A wire feeder rides on a round bar across the nose of a robot's boom. Two clamps grip the bar; your part joins the feeder to them.

Take the point midway between the clamps as datum, with y along the bar and x across it, rising at 45°. Each clamp offers a flat face with two 9 mm through holes at x = ±40; the clamps sit at y = ±60. Their screws come from below, through 72 mm of clamp. The feeder's foot is 8 mm thick and covers x from −135 to 165 and y to ±114. Its four 9 mm holes are at x = −110 and 140, y = ±102, and are reached from above.

The feeder weighs 8.5 kg, centred about 125 mm up. Its hoses pull with up to 150 N, 190 mm up, along x. Spatter and dust. 60 a year.

The clamp screws arrive from below, and the feeder's foot leaves no room for nuts on top. So the plate itself carries the threads, and the feeder's screws use the same kind: eight M8, tapped right through. That asks for thickness, and 10 mm S355 gives an M8 screw 8 mm of grip with room to spare.

The plate is 300 mm long like the feeder's foot and 236 mm wide, 4 mm more than the foot on each side. The corners have an 8 mm radius.

Bending is mild. Hose pull and the feeder's weight along the slope give 150 x 0.19 + 59 x 0.125 = 36 N·m. Across a row of clamp screws the section modulus is (236 − 16) x 10² / 6 = 3,670 mm³, so the stress is about 10 N/mm².

It is laser cut, tapped in a jig and powder coated.

The model, in FreeCAD:

```python
"""Feeder plate."""

import FreeCAD as App
import Part
from FreeCAD import Vector

CLAMP_SCREW = 40
FEEDER_CLAMPS = (330, 450)
FEEDER_Y = 390
MOUNT_PLATE = 10
FEEDER_SCREWS = [(x, y) for x in (-110, 140) for y in (-102, 102)]
FEEDER_ENDS = (-135, 165)


def clamp_screws(rows):
    return [(side * CLAMP_SCREW, y) for y in rows for side in (-1, 1)]


x0, x1 = FEEDER_ENDS
plate = Part.makeBox(x1 - x0, 2 * 118, MOUNT_PLATE, Vector(x0, -118, 0))
corners = [e for e in plate.Edges if e.BoundBox.ZLength > MOUNT_PLATE / 2]
plate = plate.makeFillet(8, corners)

spots = clamp_screws([y - FEEDER_Y for y in FEEDER_CLAMPS]) + FEEDER_SCREWS
holes = [Part.makeCylinder(8 / 2, MOUNT_PLATE + 2, Vector(x, y, -1)) for x, y in spots]

result = plate.cut(holes)
Part.show(result)
```
